Disc springs at the back of a spindle pull its tool clamp through this rod, with 15 kN when clamped and 21 kN when a pin pushes the rod's rear end 4 mm forward; 150 rods are needed a year. Taking the draw head's rear face as zero, its M16x1.5 hole runs 24 mm forward, and the rod's tip must stand 2 mm beyond it to act as an end stop. Rearward lie a 26 mm shaft bore from 7 to 202 mm, a washer bored 25.5 mm, springs bored 25.4 mm from 210 to 342 mm that slide on the rod, a collar bored 20.5 mm to 360 mm, an M20x1.5 nut 24 mm high, and the shaft's end at 402 mm.

The springs need a smooth, hard guide and the threads need tough steel. Bright bar of 42CrMo4 does both: it is threaded at each end, hardened only where the discs slide, and ground centreless to 24.8 mm. That leaves 0.6 mm in the discs' bore. Lead-ins of 0.8 mm at the shoulders let them thread on.

Each end has a shoulder, so draw head and collar are clamped solid and the spring length is fixed by the rod, not by a fitter's adjustment. Each thread has a 3 mm relief at its shoulder. The front one, 13.7 mm in diameter, is the weakest section: 15 kN over 147 mm² is 102 MPa, on top of tightening.

Two flats, 22 mm across and 16 mm long, sit just behind the front shoulder for a spanner. The rod is 422 mm long and ends 6 mm inside the shaft, where the pin can reach it.

CAD program (FreeCAD, mm):

```python
"""Pull rod; profile and flats are measured rearward from its tip, which lies 26 mm forward of the draw head's rear face,
and places in the shaft from the shaft's front end."""

import FreeCAD as App
import Part
from FreeCAD import Vector

CHAMFER = 1
LENGTH = 600
LEDGE_Z = 199
FLOOR_Z = 205
SPRING_FLOOR = 400
STROKE, OVERDRAW = 4, 1  # forward to release, and back when no tool is in
COLLET_Z = 5
COLLET_SHOULDER = 122
RELIEF_W = 3
RELIEF_DEPTH = 1.15
FORK_L = 37
HEAD_Z = COLLET_Z + COLLET_SHOULDER
HEAD_L = LEDGE_Z - OVERDRAW - HEAD_Z
DISC_T = 3
DISC_PAIRS = 20
DISC_DISH = 0.6  # 15 kN as fitted, 21 kN released
STACK_L = DISC_PAIRS * (2 * DISC_T + DISC_DISH)
WASHER_H = 8
ROD_D, ROD_SUNK = 24.8, 6
TIP_THREAD, ROD_THREAD = 16, 20  # ISO 261, M16x1.5 and M20x1.5
ROD_LEAD_IN, ROD_FLATS, ROD_FLAT_L, ROD_FLAT_Z = 0.8, 22, 16, 44  # lead-in for the discs, spanner flats
STACK_Z = SPRING_FLOOR + WASHER_H
COLLAR_Z = STACK_Z + STACK_L
ROD_Z = FLOOR_Z - FORK_L + STROKE  # clamped; 4 mm further forward the rod's tip meets its end stop
ROD_IN = HEAD_Z + HEAD_L - ROD_Z
ROD_L, ROD_SHOULDER = LENGTH - ROD_SUNK - ROD_Z, COLLAR_Z - ROD_Z

# half section, as (radius, z)
profile = [
    (0, 0),
    (TIP_THREAD / 2 - CHAMFER, 0),
    (TIP_THREAD / 2, CHAMFER),
    (TIP_THREAD / 2, ROD_IN - RELIEF_W),
    (TIP_THREAD / 2 - RELIEF_DEPTH, ROD_IN - RELIEF_W),
    (TIP_THREAD / 2 - RELIEF_DEPTH, ROD_IN),
    (ROD_D / 2 - ROD_LEAD_IN, ROD_IN),
    (ROD_D / 2, ROD_IN + ROD_LEAD_IN),
    (ROD_D / 2, ROD_SHOULDER - ROD_LEAD_IN),
    (ROD_D / 2 - ROD_LEAD_IN, ROD_SHOULDER),
    (ROD_THREAD / 2 - RELIEF_DEPTH, ROD_SHOULDER),
    (ROD_THREAD / 2 - RELIEF_DEPTH, ROD_SHOULDER + RELIEF_W),
    (ROD_THREAD / 2, ROD_SHOULDER + RELIEF_W),
    (ROD_THREAD / 2, ROD_L - CHAMFER),
    (ROD_THREAD / 2 - CHAMFER, ROD_L),
    (0, ROD_L),
    (0, 0),
]
section = Part.Face(Part.makePolygon([Vector(0, r, z) for r, z in profile]))
rod = section.revolve(Vector(0, 0, 0), Vector(0, 0, 1), 360)

for x in (-ROD_FLATS / 2 - ROD_D, ROD_FLATS / 2):
    corner = Vector(x, -ROD_D / 2, ROD_FLAT_Z - ROD_FLAT_L / 2)
    rod = rod.cut(Part.makeBox(ROD_D, ROD_D, ROD_FLAT_L, corner))

result = rod
Part.show(result)
```
